Four of these in each machine, 80 a year, form the still inner half of a precise rotary measuring joint that turns slowly through a full circle. With z = 0 at the rear face of the first bearing, two 20 x 32 x 7 mm angular contact bearings fill 0 to 7 and 25 to 32. An M17 x 1 nut, 5 high, follows at 32 and preloads them with about 80 N; a glass encoder disc with a 15 mm bore sits at 38. A sealing ring for a 22 mm track lies from −4 to 0. Behind −5 the joint is held in a 20 mm bore, at least 18 deep and open behind; in one of the four it narrows to 14 mm at 25 deep. Two leads with 7 x 4 mm plugs must pass along the axis, through a bush of 12 mm outside that reaches down to z = 33. Side load is about 30 N, and there is dust outside the seal.

Everything sits on one axis, so the shaft is turned in stainless 303 and its bearing journal ground to 20.01 mm, a light press fit without play.

A collar, 22 mm across and 5 long, does two jobs: its front face is the bearings' shoulder and its rim is the seal's track. The journal ends at z = 30, 2 mm inside the second bearing, so the nut always presses on the ring and never on the shaft. Next come the M17 thread up to 38 and a 15 mm seat, 2 long, for the disc.

The bore is 12.5 mm. It passes the plugs, which are 8.1 mm over their corners, and clears the 12 mm bush by 0.25 all round. That leaves 1.25 mm of wall under the disc, the thinnest place, which carries only the disc.

Behind the collar a 19.9 mm spigot, 24 long, leaves 0.05 mm all round for epoxy.

The model, in FreeCAD:

```python
"""Swivel shaft."""

import FreeCAD as App
import Part
from FreeCAD import Vector

BOND = 0.1
K5 = 0.01

CARTRIDGE = dict(bearing=(20, 32, 7), span=32, seal=(22, 28, 4), swivel_spigot=24, collar=5, bore=12.5, thread=17, disc_z=38, disc=(15, 30))


def polygon(points):
    return Part.Face(Part.makePolygon(points + points[:1]))


def section(points, lead_in=0.5):
    """Half the section of a turned piece from (diameter, z) corners, anticlockwise; outer corners get a lead-in chamfer."""
    spots, edge = [Vector(d / 2, 0, z) for d, z in points], []
    for before, here, after in zip(spots[-1:] + spots, spots, spots[1:] + spots[:1]):
        back, on = before - here, after - here
        size = min(lead_in, back.Length / 4, on.Length / 4)
        if here.x and size >= 0.25 and abs(back.dot(on)) < 1e-6 and back.cross(on).y > 0:
            edge += [here + back * (size / back.Length), here + on * (size / on.Length)]
        else:
            edge.append(here)
    return polygon(edge)


def turned(points, lead_in=0.5):
    return section(points, lead_in).revolve(Vector(0, 0, 0), Vector(0, 0, 1), 360)


stock = 0
spigot = CARTRIDGE["swivel_spigot"]
bore = CARTRIDGE["bore"]

c, d = CARTRIDGE, CARTRIDGE["bearing"][0]
low, journal = -c["collar"] - spigot, d + K5 + 2 * stock

result = turned([(bore, low), (d - BOND, low), (d - BOND, -c["collar"]), (c["seal"][0], -c["collar"]), (c["seal"][0], 0), (journal, 0), (journal, c["span"] - 2), (c["thread"], c["span"] - 2), (c["thread"], c["disc_z"]), (c["disc"][0], c["disc_z"]), (c["disc"][0], c["disc_z"] + 2), (bore, c["disc_z"] + 2)], 0.3)
Part.show(result)
```
